Each driven wheel of a robot vacuum turns on its own short shaft, so that the gearbox carries torque and no weight. Distances run outward from the gearbox's mounting face. The gearbox's hollow output has a 12 mm bore from -38.4 to -1, and its 4 x 4 x 14 key is centred at -20. Two 6001 bearings (12 x 28 x 8) lie at 0 to 8 and 25 to 33, a 3 mm spacer follows, and the wheel's 12 mm bush runs from 36 to 54.5, with the same key centred at 44 and an M5 screw that clamps it from outside. The wheel's middle is at 37. It passes 8 N m at peak, with 275 N upward and 140 N sideways at 75 mm radius. Carpet dust is about, and 2,000 shafts are needed a year.

Sideways scrub governs: 140 N × 75 mm plus 275 N × 8 mm gives 12.7 N m at the outer bearing. The keyed and drilled wheel end is the weakest section, at about 120 mm³, so it sees some 105 MPa. C45 yields above 300 MPa.

The shaft is turned from bar, from both ends. A 15 mm collar between the bearings sets their distance and takes thrust both ways. Only the two bearing seats are ground, to k5 (12.001 to 12.009 mm) for a light press fit. The rest, apart from the collar, is 11.96 mm, so bearings, gearbox and wheel slide on.

The keyways are 2.5 mm deep. At peak torque a key's 10 mm straight flank presses on the shaft with 8,000 / 6 / (10 × 2.2) = 61 MPa.

The outer end stops at 54, 0.5 mm inside the bush, so the M5 screw clamps bush, spacer and bearing and never bottoms on the shaft. Blackening slows rust.

The part in FreeCAD (millimetres):

```python
"""Wheel shaft. It lies along z, which runs outward; the gearbox's mounting face is at z = 108."""

import math

import FreeCAD as App
import Part
from FreeCAD import Vector

SHEET = 2
TRAY_X = 110
SHAFT_D, SHAFT_X = 12, (70, 162)
WHEEL_BEARING, WHEEL_BEARING_X = (12, 28, 8), (TRAY_X - SHEET, 133)  # 6001
KEY, KEY_DEPTH, KEY_X = (14, 4, 4), 2.5, (88, 152)  # DIN 6885


def tan(degrees):
    return math.tan(math.radians(degrees))


def turned(profile):
    """A body of revolution about z through (diameter, z) corners."""
    points = [Vector(d / 2, 0, z) for d, z in profile]
    face = Part.Face(Part.makePolygon(points + points[:1]))
    return face.revolve(Vector(0, 0, 0), Vector(0, 0, 1), 360)


SHAFT_SLIP, SHAFT_SEAT, SHAFT_COLLAR, SHAFT_TAP = SHAFT_D - 0.04, SHAFT_D + 0.01, 15, (5, 13, 16)  # 6001 seats, drawn at 12.01 and ground to k5; thread, its depth, drilled depth
SHAFT_PROFILE = [
    (SHAFT_SLIP - 1, SHAFT_X[0]), (SHAFT_SLIP, SHAFT_X[0] + 0.5), (SHAFT_SLIP, WHEEL_BEARING_X[0] - 0.5), (SHAFT_SEAT, WHEEL_BEARING_X[0]),
    (SHAFT_SEAT, WHEEL_BEARING_X[0] + WHEEL_BEARING[2]), (SHAFT_COLLAR, WHEEL_BEARING_X[0] + WHEEL_BEARING[2]), (SHAFT_COLLAR, WHEEL_BEARING_X[1]), (SHAFT_SEAT, WHEEL_BEARING_X[1]),
    (SHAFT_SEAT, WHEEL_BEARING_X[1] + WHEEL_BEARING[2]), (SHAFT_SLIP, WHEEL_BEARING_X[1] + WHEEL_BEARING[2] + 0.5), (SHAFT_SLIP, SHAFT_X[1] - 0.5), (SHAFT_SLIP - 1, SHAFT_X[1]),
]
KEY_FLOOR, SHAFT_CENTRE = SHAFT_D / 2 - KEY_DEPTH, 2.5


def keyway(z):
    """The cutter of a round-ended keyway centred at z, from its floor outward along y."""
    r = KEY[1] / 2
    low, high = z - KEY[0] / 2 + r, z + KEY[0] / 2 - r
    y = KEY_FLOOR
    wire = Part.Wire([
        Part.LineSegment(Vector(r, y, low), Vector(r, y, high)).toShape(),
        Part.Arc(Vector(r, y, high), Vector(0, y, high + r), Vector(-r, y, high)).toShape(),
        Part.LineSegment(Vector(-r, y, high), Vector(-r, y, low)).toShape(),
        Part.Arc(Vector(-r, y, low), Vector(0, y, low - r), Vector(r, y, low)).toShape(),
    ])
    return Part.Face(wire).extrude(Vector(0, 5, 0))


def make_wheel_shaft():
    m, thread, drilled = SHAFT_TAP
    shaft = turned([(0, SHAFT_X[0] + SHAFT_CENTRE), (2 * SHAFT_CENTRE * tan(30), SHAFT_X[0]), *SHAFT_PROFILE, (m, SHAFT_X[1]), (m, SHAFT_X[1] - thread), (4.2, SHAFT_X[1] - thread), (4.2, SHAFT_X[1] - drilled), (0, SHAFT_X[1] - drilled - 1.26)])
    for x in KEY_X:
        shaft = shaft.cut(keyway(x))
    return shaft


result = make_wheel_shaft()
Part.show(result)
```
